Needed: the double-acting piston that opens and closes three gripper jaws. Heights are from the inner face of the cylinder's bottom cover.

1. Cylinder: 32 mm bore, ceiling at 19.72 mm. The piston itself must stop against cover and ceiling after 9.72 mm of stroke.
2. Air: up to 8 bar. It enters below at the edge of the cover, and above through a groove in the bore between heights 17.2 and 19.5.
3. Rod: 15.96 mm diameter, leaving upward, its lower end at height 7 when the piston is down. It has an M4 thread in that end.
4. No metal may touch the hard-anodised bore.
5. No leak between the two sides.
6. 200 a year.

Stroke and room leave a piston exactly 10 mm high. It is turned from 6061 aluminium, as guide tape and seal do all the rubbing.

The ends are stepped. A 14 mm foot and a 20 mm boss make the stops, while the rim stays 1 mm off the cover and 1.6 mm off the ceiling. Air can therefore reach the whole rim at either end.

The rim is 31.7 mm across. It carries a 2 mm O-ring, squeezed 15%, and above it a PTFE guide band that stands proud of the metal.

The rod sits in a socket 3 mm deep, which centres it and takes the push. A countersunk M4 screw from below takes the pull, at most 0.8 × 603 mm² = 482 N from the rod. Air from above also gets under the rod as far as the seal there and pushes the two apart, with at most 0.8 × 201 mm² = 161 N more. The screw thus holds up to 643 N, or 73 N/mm² in an M4. Its head is sunk so that the foot, not the screw, meets the cover. The screw hole would join the two air sides, so an 8 mm seat under the rod holds a small O-ring.

The part in CadQuery (millimetres):

```python
"""Piston A."""

import cadquery as cq

LEAD = 0.3  # chamfer on the rim's edges and at the socket's mouth
ROD_PLAY = 0.08  # here between guide band and bore; the bore's hard coat takes 0.03 of it
PISTON_PLAY = 0.3  # between rim and bore, which only the seal and the guide band touch
GLAND = (1.7, 2.7)  # the piston seal's groove: depth from the bore, width
STATIC_GLAND = 1.2  # depth of the seat for the O-ring under the rod
BAND = (2.5, 1.55)  # guide tape: width, thickness
BAND_GROOVE_W = BAND[0] + 0.1
PISTON_GROOVES = (2.15, 5.45)  # middles of the seal and the band, from the rim's lower edge
BORE_A = 32
PISTON_A_H = 10
PISTON_A_RIM = (1, 8.4)  # from, to; foot and boss are the stops, and keep a gap for the air
PISTON_A_FOOT_D = 14
PISTON_A_BOSS_D = 20
PISTON_A_HOLE = 4.5
PISTON_A_SINK = 4.7  # radius of the countersink for ISO 10642 M4
SCREW_SEAL_D = 8
ROD_D = 16
ROD_SEAT = 3


def groove(root_r, face_r, middle, width):
    """The ring to cut for a square groove."""
    return (
        cq.Workplane("XY", origin=(0, 0, middle - width / 2))
        .circle(face_r)
        .circle(root_r)
        .extrude(width)
    )


def piston_grooves(bore, rim_z):
    """For the seal and the guide band, each as root, face, middle, width."""
    face = (bore - PISTON_PLAY) / 2
    return ((bore / 2 - GLAND[0], face, rim_z + PISTON_GROOVES[0], GLAND[1]),
            ((bore - ROD_PLAY) / 2 - BAND[1], face, rim_z + PISTON_GROOVES[1], BAND_GROOVE_W))


PISTON_A_R = (BORE_A - PISTON_PLAY) / 2
PISTON_A_GROOVES = piston_grooves(BORE_A, PISTON_A_RIM[0])

# rim, foot and boss
piston = (
    cq.Workplane("XY", origin=(0, 0, PISTON_A_RIM[0]))
    .circle(PISTON_A_R)
    .extrude(PISTON_A_RIM[1] - PISTON_A_RIM[0])
    .edges("%CIRCLE")
    .chamfer(LEAD)
    .faces("<Z")
    .workplane()
    .circle(PISTON_A_FOOT_D / 2)
    .extrude(PISTON_A_RIM[0])
    .faces(">Z")
    .workplane()
    .circle(PISTON_A_BOSS_D / 2)
    .extrude(PISTON_A_H - PISTON_A_RIM[1])
)

for cut in PISTON_A_GROOVES:
    piston = piston.cut(groove(*cut))

# socket for the rod, seat for the O-ring, and the screw's hole from below
piston = (
    piston.faces(">Z")
    .workplane()
    .hole(ROD_D, ROD_SEAT)
    .faces(">Z")
    .edges(cq.selectors.RadiusNthSelector(0))
    .chamfer(LEAD)
    .faces(">Z")
    .workplane(offset=-ROD_SEAT)
    .hole(SCREW_SEAL_D, STATIC_GLAND)
    .faces("<Z")
    .workplane()
    .cskHole(PISTON_A_HOLE, 2 * PISTON_A_SINK, 90)
)

result = piston
```
